For a window cleaning robot: the turning carrier of one cloth pad, through which a fan also draws air.
- Datum: pad axis; heights from the glass.
- Shaft: hexagon 7 across flats, from 9 up. The hub clamps against a bearing ring, 8 x 10.6, at 18. An M4 screw with a 12 mm washer pulls from below at 8.5.
- A sliding seal, 80 to 86 in diameter, presses down at 11 with up to 12 N. Fixed ridges above end at 12.5.
- A removable cloth ring comes from below: bore 96.6, seated at 5.5. At a radius of 36 to 38 it has four lugs, 7.7 wide, and midway between them four hooks, 7° wide, whose barbs point inward to 35.25 and catch at 11.15.
- Torque 2.4 N m at peak; 35 N along the axis.
- Air passage inside the seal: at least 300 mm².
- 100,000 a year.

The wheel is a moulded plate with a hub, and I choose PC-ABS because it is tough and moulds flat enough for the seal. The plate is 2 mm thick with its top at 11, and plain where the seal runs. A rim of 96 mm leaves the ring's bore 0.3 mm of room all round.

Lugs and hooks alternate every 45°. I give them eight equal windows, so the user can fit the ring in any of eight positions. Each spans 12.6°, about 8.1 mm at the lugs. The windows end at a radius of 38.5, inside the seal. Between them the plate is smooth, and the lugs slide on it until they drop in.

Eight holes of 9.5 mm pass 567 mm² of air. Eight ribs, 1.5 mm wide, run between them from the hub and stiffen the plate. The hub's hexagon is 7.04 across flats in the middle and 9.5 mm long, formed by a pin from each mould half.

CAD program (CadQuery, mm):

```python
"""Wheel. Its plate is smooth round the windows, so that the ring's lugs slide on it until they drop in.."""

import math
import cadquery as cq

WALL = 2
DRAFT = 1
FINE_DRAFT = 0.6
RING_BORE = 36
SHELF_Z = 5.5
HOOKS = 4
WINDOW_ARC = 12.6
WHEEL_R = 48
WHEEL_TOP = 11
HUB_Z = 8.5
AIR_R = 17
AIR_D = 9.5
BEARING_Z = (18, 36)
WHEEL_HEX = 7


def tan(angle):
    return math.tan(math.radians(angle))


def turned(points, arc=360):
    """A section of (radius, height) points, revolved about z."""
    return cq.Workplane("XZ").polyline(points).close().revolve(arc, (0, 0, 0), (0, 1, 0))


CATCH_R = RING_BORE - 0.15

plate, top, low = WHEEL_TOP - WALL, BEARING_Z[0], SHELF_Z - 0.5
wheel = turned([(6.2, HUB_Z), (6.3, low), (7.6, low), (7.7, plate), (WHEEL_R - 2, plate), (WHEEL_R - 1.9, SHELF_Z), (WHEEL_R - 0.9, SHELF_Z),
                (WHEEL_R - 0.05, SHELF_Z + 0.9), (WHEEL_R, plate + 1), (WHEEL_R - 0.05, WHEEL_TOP), (6.4, WHEEL_TOP), (6.3, top - 2), (5.3, top), (0, top), (0, HUB_Z)])

# round-ended spokes under the plate, narrowing downwards
count = 2 * HOOKS
spoke_start, spoke_end, spoke_w = 7.3, RING_BORE - 4.5, 1.5
spokes = (
    cq.Workplane("YX", origin=(0, 0, plate))
    .polarArray((spoke_start + spoke_end) / 2, 180 / count, 360, count)
    .slot2D(spoke_end - spoke_start + spoke_w, spoke_w)
    .extrude(plate - low - 0.2, taper=DRAFT)
)
wheel = wheel.union(spokes)

# air holes
air = (
    cq.Workplane("XY", origin=(0, 0, plate))
    .polarArray(AIR_R, 0, 360, count)
    .circle(AIR_D / 2)
    .extrude(WALL)
)
wheel = wheel.cut(air)

# windows for the ring's lugs
window = turned([(CATCH_R - 0.5, plate), (RING_BORE + 2.5, plate), (RING_BORE + 2.5, WHEEL_TOP), (CATCH_R, WHEEL_TOP), (CATCH_R, plate + 0.9)], WINDOW_ARC)
for k in range(count):
    wheel = wheel.cut(window.rotate((0, 0, 0), (0, 0, 1), 360 * k / count - WINDOW_ARC / 2))

# hexagon bore, narrowest halfway up
half = (top - HUB_Z) / 2
across = WHEEL_HEX + 0.04
waist_d = across / math.cos(math.radians(30))
mouth_d = (across + 2 * half * tan(FINE_DRAFT)) / math.cos(math.radians(30))
bore = (
    cq.Workplane("XY", origin=(0, 0, HUB_Z))
    .polygon(6, mouth_d)
    .workplane(offset=half)
    .polygon(6, waist_d)
    .workplane(offset=half)
    .polygon(6, mouth_d)
    .loft(ruled=True)
)

result = wheel.cut(bore)
```
